Design the contact that takes 100 A from a fuse's cap and latches it, outdoors at 12 kV. Heights run from an M8 frame bolt toward the fuse, depths from the outer face of a steel housing's web, inward.

The root is clamped on that outer face by the bolt, under a copper terminal that reaches up to height 12, and by two 4 mm rivets at height 22, 6 mm either side of centre. The way inside is a 25 × 14 mm window, from height 31 to 45.

The cap has a 45° conical nose, 20 mm across its base, 13 at its tip and 3.5 high. Closed, the base is at depth 36 and height 99. The cap arrives from above, moving toward the bolt. A coil spring, 18.6 mm inside and 23 outside, pushes from behind at depth 33.5 with 68 N. A guide pin with a 4 mm end is fixed at its centre, its shoulder at depth 29. The contact gives way 2.5 mm as the cap leaves, and follows it 4.5 mm if it sinks. We build 20,000 a year.

The spring supplies the force, so this strip has only to conduct, latch and bend. Carrying the 68 N itself, it would see 68 × 67/(24 × 1.5²/6) = 506 MPa, beyond its yield.

It is 24 × 1.5 mm chromium copper, stamped soft in a progressive die, then age-hardened and silvered. That is 36 mm², or 2.8 A/mm², rising to 100/(15.6 × 1.5) = 4.3 A/mm² across the two rivet holes. Following the cap by 4.5 mm bends it to about 3 × 120,000 × 1.5 × 4.5/(2 × 67²) = 270 MPa. Hardened chromium copper springs back from that; soft copper would stay bent.

From its flat foot the strip slants through the window to a flat pad. A 45° socket, 4.5 mm deep, is pressed into the pad to fit the nose. The socket's raised back, 18 mm across, centres the spring. The tip leans back 30°, so the arriving cap rides under it. Bends have 4 mm inside radius. The strip is stamped solution-annealed, because the socket's wall stretches by about 1/cos 45° − 1 = 41%, and hardened strip tears at some 10%.

CAD program (CadQuery, mm):

```python
"""Upper contact.

Y is the height from the frame bolt's axis. X runs inward, and the outer face
of the housing's web lies at x = -6.5 (HOOD_OUT), so depth is x + 6.5.
"""

import math

import cadquery as cq

INSERT_X = 163
INSERT_T = 8
BOLT_Y = 65
BOLT_HOLE = 9
TUBE_Y = 164
SHOULDER_X = -113
NECK_L = 13
BUTTON_T = 2.5
CAP_CROWN = 5
CAP_X = SHOULDER_X - NECK_L - BUTTON_T - CAP_CROWN
HOOD_T = 2.5
STRIP_T, STRIP_W, STRIP_R, FOOT = 1.5, 24, 4, 12
HOOD_IN = -INSERT_T / 2
HOOD_OUT = HOOD_IN - HOOD_T
STRIP_OUT = HOOD_OUT - STRIP_T
SOCKET_Y, SOCKET_D, SOCKET_H, CAP_GAP = TUBE_Y - BOLT_Y, 9, 4.5, 1  # socket for the cap's nose
PAD_X = CAP_X + INSERT_X - CAP_GAP - STRIP_T  # the contact's back, under its spring
CONTACT = [(STRIP_OUT + STRIP_T / 2, -FOOT), (STRIP_OUT + STRIP_T / 2, 34), (PAD_X + STRIP_T / 2, 84), (PAD_X + STRIP_T / 2, 113), (18, 130)]  # the strip's middle line, from foot to tip
RIVET_HOLE = 4.2
HOOD_RIVETS = [(22, -6), (22, 6)]


def strip(middle, thick, radius):
    """The section of a bent strip from its middle line and inside radius."""
    points = [cq.Vector(x, y, 0) for x, y in middle]
    runs = [(b - a).normalized() for a, b in zip(points, points[1:])]
    normals = [cq.Vector(-d.y, d.x, 0) for d in runs]
    r = radius + thick / 2

    # points of the middle line with their normals, three to a bend
    line = [(points[0], normals[0])]
    for p, d0, d1, n0, n1 in zip(points[1:], runs, runs[1:], normals, normals[1:]):
        reach = r * math.tan(d0.getAngle(d1) / 2)
        turn = math.copysign(r, d0.cross(d1).z)
        start, end = p - d0 * reach, p + d1 * reach
        n = (n0 + n1).normalized()
        line += [(start, n0), (start + n0 * turn - n * turn, n), (end, n1)]
    line.append((points[-1], normals[-1]))

    left = [(p + n * (thick / 2)).toTuple()[:2] for p, n in line]
    right = [(p - n * (thick / 2)).toTuple()[:2] for p, n in line]
    section = cq.Workplane("XY").moveTo(*right[0])
    for side in (left, right[::-1]):
        section = section.lineTo(*side[0])
        for i in range(1, len(side) - 1, 3):
            section = section.lineTo(*side[i]).threePointArc(side[i + 1], side[i + 2])
        section = section.lineTo(*side[-1])
    return section.close()


def emboss(body, x, y, top, high, thick):
    """Raises a cone of 45 degrees towards -x from a face of the sheet."""

    def cone(base_x):
        return cq.Workplane(
            obj=cq.Solid.makeCone(
                top / 2 + high, top / 2, high, cq.Vector(base_x, y, 0), cq.Vector(-1, 0, 0)
            )
        )

    return body.union(cone(x)).cut(cone(x + thick))


def pierce(body, places, d, plane="XY"):
    """Holes right through the piece."""
    return body.cut(cq.Workplane(plane).pushPoints(places).circle(d / 2).extrude(100, both=True))


contact = strip(CONTACT, STRIP_T, STRIP_R).extrude(STRIP_W / 2, both=True)
contact = emboss(contact, PAD_X, SOCKET_Y, SOCKET_D, SOCKET_H, STRIP_T)
contact = pierce(contact, [(0, 0)], BOLT_HOLE, "YZ")
contact = pierce(contact, [*HOOD_RIVETS, (SOCKET_Y, 0)], RIVET_HOLE, "YZ")

result = contact
```
